- Output of an exoskeleton's hip drive: takes torque from the gear to the thigh's bar.
- Datum: joint axis; z outward from the inner face; thigh straight down.
- Bearing inner ring: bore 50, z 8 to 16, then a 0.3 shim and a spiral ring (groove 48.2 × 1.2).
- Gear cup: 43 across, boss 27.2, pilot 11, six M3 on a 19 circle; seat at z 4.3, with a 0.2 diamond-coated friction shim between seat and cup.
- Thigh bar: seat at z 8, starts 90 below the axis; M5 at x ±8, 98 and 116 below.
- Bearing retainer: inner face at z 5.5; two screws at (±8, −37) go in through this part. Its lip seal runs on this part's 55 shoulder, between z 5 and 8.
- Stops: one fixed 6 mm pin at radius 39. Travel is 147°, with solid stops 4° beyond each end; buffers 12.5 × 9 × 6.
- Inner guard: three M3 on a 60 circle.
- Peaks: 54 N m about the axis, 32 N m of twist about the thigh's length.
- Indoors; ten a year.

Bearing seat, gear seat and arm are one milled piece of 7075-T6, so the torque crosses no extra joint. The hub is hollow, 45 mm inside, so that half of the gear's 28 mm long cup lies within it and adds no width. The cup is held by friction, and needs its shim: at a friction of 0.5 the six M3, drawn to 4 kN each, hold 0.5 × 6 × 4,000 × 9.5 = 114,000 N mm, or 114 N m. On bare metal, at 0.15, they would hold only 34, and slip below the peak of 54.

Twist decides the arm. At 34 × 5 mm its shear stress is about 3 × 32,000 / (34 × 25) = 113 MPa. At 3 mm it would be 314 MPa, and this alloy yields in shear near 290. Only the pad under the bar rises to z 8; the rest of the arm stays at 5 to pass the retainer.

The disc is full round for about 100° to each side of the arm. Beyond it a 7 mm way at radius 39 leaves the pin 155°, the travel plus 4° at each end; the way's ends are the solid stops. A 3.5 mm rim on the inner face makes the buffers' pockets 6.5 mm deep, so the 6 mm buffers lie below the surface. Two 7 mm holes give access to the retainer's lower screws.

The part in OpenSCAD (millimetres):

```openscad
// Hip output plate.

$fn = 180;
EPS = 0.01;

LEAD_IN = 0.5;  // chamfer on bores, spigots and shaft ends
FINE_LEAD_IN = 0.3;  // the same on small seats
FLEXION = 122;
EXTENSION = 25;  // the hip goes back as far as a person's
HOUSING_IN = 8;
ARM_ACCESS = [for (side = [-1, 1]) [side * 8, -37]];  // the lower two retainer screws go in through the output plate
ARM_ACCESS_D = 7;
ROLLER = [50, 66, 8];  // crossed roller bearing: bore, outside, width
ROLLER_TOP = HOUSING_IN + ROLLER[2];
CUP_BOSS = 27.2;
CUP_BORE = 11;
CUP_CIRCLE = 19;
CUP_SCREWS = 6;
OUTPUT_D = 86;
OUTPUT_T = 5;
RIM_T = 3.5;  // the rim on its inner face gives the buffers their depth
RIM_BORE = 52;
ARM_W = 34;
ARM_L = 124;
ARM_PAD = 90;  // the bar begins at the pad, and so passes housing and cover by a finger's 25 (ISO 13854)
ARM_ROOT = 3.2;
OUTPUT_SHOULDER = 55;
OUTPUT_TOP = 18.6;
OUTPUT_CAVITY = 45;
OUTPUT_FLOOR = 3.5;
OUTPUT_SEAT = 4.3;
RING_GROOVE = 48.2;
RING_SLOT = 1.2;
RING_T = 1.1;
BEARING_SHIM = 0.3;  // chosen at assembly, so that the retaining ring goes in tight on the inner ring
RING_Z = ROLLER_TOP + BEARING_SHIM + RING_T - RING_SLOT;  // where its groove begins
ARM_SCREWS = [for (x = [-8, 8], y = [-ARM_PAD - 8, 8 - ARM_L]) [x, y]];
STOP_PIN = 6;
STOP_R = 39;  // the pins run in a way round the output plate, whose round ends are the hard stops
STOP_WAY = 7;
STOP_LIP = 2;  // in degrees
STOP_OVERRUN = 4;  // a pin touches its buffer at the end of the range, and its hard stop so many degrees later
STOP_REACH = 180 - (FLEXION + EXTENSION) / 2 - STOP_OVERRUN;  // degrees from the arm to a pin that has met its hard stop
BUFFER = [12.5, 9, 6];  // of hard polyurethane: it holds the drive's peak torque, and brakes rotor and limb from full speed
BUFFER_SQUEEZE = 2.3;
BUFFER_X = (STOP_PIN + BUFFER[0]) / 2 - BUFFER_SQUEEZE;  // from a pin on its hard stop to the buffer's middle
BUFFER_TILT = 30;  // its pocket leans inward, and lies under the hard stop
BUFFER_FLOOR = 3;
BUFFER_POCKET = 11.5;  // wide enough for it to bulge
BUFFER_MOUTH = 6;
BUFFER_CORNER = 1.5;
GUARD_D = 89;
GUARD_CIRCLE = 60;
BAR_CORNER = 3;

function circle_of(diameter, count, first = 0) =
    [for (n = [0 : count - 1]) diameter / 2 * [cos(first + 360 * n / count), sin(first + 360 * n / count)]];

function from_below(r, angle) = [r * sin(angle), -r * cos(angle)];

CUP_HOLES = circle_of(CUP_CIRCLE, CUP_SCREWS);
GUARD_SCREWS = circle_of(GUARD_CIRCLE, 3, 90);

// Through holes, from the face at z down
module drill(places, z, d, depth) {
    for (p = places)
        translate([p[0], p[1], z - depth - EPS])
            cylinder(d = d, h = depth + 2 * EPS);
}

module ream(places, z, d, depth, lead_in = FINE_LEAD_IN) {
    drill(places, z, d, depth);
    for (p = places)
        translate([p[0], p[1], z - lead_in])
            cylinder(d1 = d, d2 = d + 2 * (lead_in + EPS), h = lead_in + EPS);
}

// A turned outline of [diameter, z] corners
module turn(corners) {
    rotate_extrude()
        polygon([for (c = corners) [c[0] / 2, c[1]]]);
}

// On the floor of the pocket at +x, its x runs along the buffer from a pin that has met the hard stop
module buffer_pocket() {
    root = BUFFER_X + BUFFER[0] / 2;
    seat = from_below(STOP_R, STOP_REACH);
    translate([seat[0], seat[1], BUFFER_FLOOR])
        rotate([180, 0, STOP_REACH - BUFFER_TILT - 180])
            linear_extrude(BUFFER_FLOOR + RIM_T + EPS) {
                hull() {
                    translate([-STOP_PIN, -BUFFER_POCKET / 2])
                        square([STOP_PIN, BUFFER_POCKET]);
                    for (side = [-1, 1])
                        translate([root - BUFFER_CORNER, side * (BUFFER_POCKET / 2 - BUFFER_CORNER)])
                            circle(BUFFER_CORNER);
                }
                translate([-STOP_PIN, -BUFFER_POCKET])
                    square([STOP_PIN + BUFFER_MOUTH, BUFFER_POCKET]);
            }
}

module pin_way() {
    seat = STOP_REACH + (STOP_WAY - STOP_PIN) / 2 / STOP_R * 180 / PI;
    steps = 90;
    sweep = 360 - 2 * seat;
    polygon(concat(
        [for (n = [0 : steps]) from_below(STOP_R + STOP_WAY / 2, seat + sweep * n / steps)],
        [for (n = [steps : -1 : 0]) from_below(STOP_R - STOP_WAY / 2, seat + sweep * n / steps)]
    ));
    for (angle = [seat, 360 - seat])
        rotate(angle - 90)
            translate([STOP_R, 0])
                circle(d = STOP_WAY);
}

// Full round between its two hard stops, and cut back where the pins run
module output_disc() {
    difference() {
        intersection() {
            circle(d = OUTPUT_D);
            union() {
                polygon(concat([[0, 0]],
                    [for (n = [-2 : 2]) from_below(OUTPUT_D, n * (STOP_REACH - STOP_LIP) / 2)]));
                circle(STOP_R);
            }
        }
        pin_way();
    }
}

module arm() {
    hull() {
        translate([-ARM_W / 2, -ARM_PAD])
            square([ARM_W, ARM_PAD]);
        for (side = [-1, 1])
            translate([side * (ARM_W / 2 - BAR_CORNER), BAR_CORNER - ARM_L])
                circle(BAR_CORNER);
    }
}

// Fillets between the arm and the disc
module arm_roots() {
    x = ARM_W / 2 + ARM_ROOT;
    y = -sqrt(pow(OUTPUT_D / 2 + ARM_ROOT, 2) - x * x);
    difference() {
        polygon([[0, 0], [-x, y], [x, y]]);
        for (side = [-1, 1])
            translate([side * x, y])
                circle(ARM_ROOT);
    }
}

module output_outline() {
    output_disc();
    arm();
    arm_roots();
}

module plate() {
    difference() {
        union() {
            difference() {
                union() {
                    linear_extrude(HOUSING_IN)
                        output_outline();
                    translate([0, 0, -RIM_T])
                        linear_extrude(RIM_T + EPS)
                            output_disc();
                }
                translate([0, 0, -RIM_T - EPS])
                    cylinder(d = RIM_BORE, h = RIM_T + EPS);
                for (end = [0, 1])
                    mirror([end, 0, 0])
                        buffer_pocket();
                // leaves the pad that the upper bar lies on
                translate([-GUARD_D / 2, -ARM_PAD, OUTPUT_T])
                    cube([GUARD_D, 2 * ARM_L, HOUSING_IN]);
            }
            turn([
                [0, OUTPUT_T - EPS],
                [OUTPUT_SHOULDER, OUTPUT_T - EPS],
                [OUTPUT_SHOULDER, HOUSING_IN - LEAD_IN],
                [OUTPUT_SHOULDER - 2 * LEAD_IN, HOUSING_IN],
                [ROLLER[0], HOUSING_IN],
                [ROLLER[0], RING_Z],
                [RING_GROOVE, RING_Z],
                [RING_GROOVE, RING_Z + RING_SLOT],
                [ROLLER[0], RING_Z + RING_SLOT],
                [ROLLER[0], OUTPUT_TOP - LEAD_IN],
                [ROLLER[0] - 2 * LEAD_IN, OUTPUT_TOP],
                [0, OUTPUT_TOP]
            ]);
        }
        // room for the flexspline's cup
        turn([
            [0, OUTPUT_SEAT],
            [CUP_BOSS, OUTPUT_SEAT],
            [CUP_BOSS, OUTPUT_FLOOR],
            [OUTPUT_CAVITY, OUTPUT_FLOOR],
            [OUTPUT_CAVITY, OUTPUT_TOP + EPS],
            [0, OUTPUT_TOP + EPS]
        ]);
        ream([[0, 0]], OUTPUT_SEAT, CUP_BORE, OUTPUT_SEAT);
        drill(CUP_HOLES, OUTPUT_SEAT, 3, OUTPUT_SEAT);
        drill(ARM_SCREWS, HOUSING_IN, 5, HOUSING_IN);
        drill(GUARD_SCREWS, OUTPUT_T, 3, OUTPUT_T + RIM_T);
        drill(ARM_ACCESS, OUTPUT_T, ARM_ACCESS_D, OUTPUT_T + RIM_T);
    }
}

plate();
```
